Hinge pin between a robot's lower arm and the rod of its spring balancer.

- Datum: outer face of the arm's inner ear, z = 0.
- Ears: z = 0 to 26 and z = 76 to 111, both bored 44.97 mm.
- Beyond the second ear a 68 mm recess begins at z = 111; a cap closes it from z = 151 outward.
- Between the ears: a needle bearing's inner ring, 45 mm bore, 23 mm wide, centred at z = 51.
- The bearing needs fresh grease without dismantling. Only the end at z = 0 stays open to a grease gun.
- Load: up to 22.5 kN across the pin, while the rod's eye swings through about 175°.
- It must come out again in service, toward the cap's side.
- 200 a year.

Taking the ears' reactions at their middles, 80 mm apart, 22.5 kN spread over the bearing ring bends the pin with 390 N m. At its thinnest, 43 mm, that is 50 MPa, modest for quenched and tempered 42CrMo4. The bearing's bore sets the diameter, not strength.

It is turned from bar and ground to 45.01 mm, for a press of 0.04 mm in the ears and a light one in the bearing ring.

A 54 mm head stops on the second ear, and the cap, half a millimetre away, keeps it there. An M20 thread in the head takes a puller.

Grease enters by a nipple thread at z = 0, runs along a 5 mm bore and leaves by a 3 mm cross hole into a groove at z = 49 to 53, right under the middle of the bearing ring. Under a closed ring it would stop there, and the needles would get no fresh grease: such bearings are stocked with a grease hole in the outer ring only. So whoever specifies the bearing is asked to order its inner ring with a 3 mm hole at the middle of its width. The groove is 4 mm wide and runs all round, so it feeds that hole at any angle. The ring is fitted at mid-swing with the hole toward the rod, which pulls on the ring's far side; through the whole 175° the loaded needles then stay off the hole.

The part in build123d (millimetres):

```python
"""Rod pin."""

import math
from collections import namedtuple
from build123d import *

STOCK = 3                                    # left on castings for machining
SNUG = 0.012                                 # interference of a shaft in a bearing's inner ring, and of a key in its keyway
PITCH = {3: 0.5, 4: 0.7, 5: 0.8, 6: 1, 8: 1.25, 10: 1.5, 12: 1.75, 16: 2, 20: 2.5, 24: 3}
LEAD = 0.8                                   # lead-in at the mouth of a seat
CENTRE = [(0, 0)]
Holes = namedtuple("Holes", "plane spots d depth tap thread sink sink_d ream countersink", defaults=(0, 0, 0, 0, False, 0))
Seat = namedtuple("Seat", "plane d depth core start fit island lead", defaults=(0, 0, True, 0, 0))          # lead: the chamfer on its island
Flat = namedtuple("Flat", "plane width height depth", defaults=(0,))
Groove = namedtuple("Groove", "plane clip")                  # its plane is the face that the circlip holds


def facing(way, x=0.0, y=0.0, z=0.0):
    """The plane through a point that looks along an axis. Its x is X, or Y if it looks along X."""
    normal = [0, 0, 0]
    normal["XYZ".index(way[1])] = 1 if way[0] == "+" else -1
    return Plane((x, y, z), (0, 1, 0) if way[1] == "X" else (1, 0, 0), normal)


def both(size):
    return -size, size


def oblong(x0, x1, y0, y1, r=0):
    return [(x0, y0, r), (x1, y0, r), (x1, y1, r), (x0, y1, r)]


def tapped(plane, spots, m, thread, through=False):
    drill = round(m - PITCH[m] + (0.05 if m == 8 else -0.05 if m == 12 else 0), 2)
    return Holes(plane, spots, drill, thread if through else thread + 3 * PITCH[m], m, thread)


def rounded(corners):
    """Runs (start, middle, end) at the corners (x, y, radius) of an outline; middle is None where it is sharp."""
    runs = []
    for before, here, after in zip([corners[-1], *corners], corners, [*corners[1:], corners[0]]):
        at, r = Vector(*here[:2]), here[2] if len(here) > 2 else 0
        if not r:
            runs.append((at, None, at))
            continue
        a, b = (Vector(*before[:2]) - at).normalized(), (Vector(*after[:2]) - at).normalized()
        half = math.acos(a.dot(b)) / 2
        reach = r / math.tan(half)
        runs.append((at + a * reach, at + (a + b).normalized() * (r / math.sin(half) - r), at + b * reach))
    return runs


def sketch(runs, plane=Plane.XY):
    edges = []
    for (start, middle, end), following in zip(runs, [*runs[1:], runs[0]]):
        if middle is not None:
            edges.append(Edge.make_three_point_arc(start, middle, end))
        if (following[0] - end).length > 1e-6:
            edges.append(Edge.make_line(end, following[0]))
    return plane * Face(Wire(edges))


def pad(runs, plane, z0, z1, edge=0, mode=Mode.ADD):
    """Extrudes an outline from z0 to z1 of a plane; edge rounds both rims, or (near, far)."""
    with BuildPart() as feature:
        extrude(sketch(runs, Plane.XY.offset(z0)), z1 - z0, dir=(0, 0, 1))
        for end, r in zip((0, -1), edge if isinstance(edge, tuple) else (edge, edge)):
            if r:
                fillet(feature.edges().group_by(Axis.Z)[end], r)
    add(plane.location * feature.part, mode=mode)


def spin(profile, plane=Plane.XY, mode=Mode.ADD):
    """Revolves corners (radius, z, rounding) about a plane's z."""
    section = Plane(plane.origin, plane.x_dir, -plane.y_dir)
    revolve(sketch(rounded(profile), section), Axis(plane.origin, plane.z_dir), mode=mode)


def cutter(cut):
    """What one hole or seat takes away, about its own axis."""
    if isinstance(cut, Groove):
        return turned(oblong(*sorted((cut.clip.groove / 2, cut.clip.seat - cut.clip.groove / 2)), 0, cut.clip.width))
    r, air = cut.d / 2, 2 * STOCK
    if isinstance(cut, Seat):
        inner, top = cut.island / 2, -cut.start
        mouth = [(r, top - LEAD), (r + LEAD, top), (r + LEAD, top + 0.5), (r, top + 0.5)] if cut.fit else []
        nose = [(inner - cut.lead, top), (inner, top - cut.lead)] if cut.lead else []
        profile = [(inner, -cut.depth), (r, -cut.depth), *mouth, (r, top + air), (inner - cut.lead, top + air), *nose]
    else:
        wide, step = (cut.tap / 2, cut.thread) if cut.tap else (cut.sink_d / 2, cut.sink)
        top = air if cut.sink else 0.5
        mouth = [(r, -step), (wide, -step), (wide, top)] if step else [(r, top)]
        if cut.countersink:
            mouth = [(r, r - cut.countersink / 2), (cut.countersink / 2 + top, top)]
        profile = list(dict.fromkeys([(0, -cut.depth), (r, -cut.depth), *mouth, (0, top)]))
    with BuildPart() as tool:
        spin(profile)
    return tool.part


def machine(cuts):
    """Cuts a piece's faces, seats and holes."""
    for cut in cuts.values():
        if isinstance(cut, Flat):
            outline = oblong(*both(cut.width / 2), *both(cut.height / 2), 10 if cut.depth else 0)
            pad(rounded(outline), cut.plane, -cut.depth, 2 * STOCK, mode=Mode.SUBTRACT)
        else:
            tool = cutter(cut)
            add([cut.plane.location * Pos(*spot) * tool for spot in getattr(cut, "spots", CENTRE)], mode=Mode.SUBTRACT)


def turned(profile, cuts=None):
    with BuildPart() as piece:
        spin(profile)
        machine(cuts or {})
    return piece.part


PIN = 45
ROD_PIN_END, GREASE_GROOVE = 150.5, (21.5, 49, 53)          # the groove feeds a 3 mm hole in the bearing's inner ring
_seat = (PIN + SNUG) / 2
ROD_PIN = [(0, 0), (21, 0), (_seat, 3), (_seat, GREASE_GROOVE[1]), GREASE_GROOVE[:2], GREASE_GROOVE[::2], (_seat, GREASE_GROOVE[2]), (_seat, 111),
           (27, 111), (27, ROD_PIN_END - 1), (26, ROD_PIN_END), (0, ROD_PIN_END)]
ROD_PIN_CUTS = {"puller thread": tapped(facing("+Z", z=ROD_PIN_END), CENTRE, 20, 28),
                "nipple": tapped(facing("-Z"), CENTRE, 6, 8)._replace(depth=GREASE_GROOVE[2] + 7),
                "grease way": Holes(facing("+Y", 0, GREASE_GROOVE[0], sum(GREASE_GROOVE[1:]) / 2), CENTRE, 3, GREASE_GROOVE[0] - 1)}

way_in = ROD_PIN_CUTS["nipple"]
with BuildPart() as pin:
    spin(ROD_PIN)
    machine(ROD_PIN_CUTS)
    spin([(0, way_in.depth), (way_in.d / 2, way_in.depth), (0, way_in.depth + 0.3 * way_in.d)], mode=Mode.SUBTRACT)

result = pin.part
```
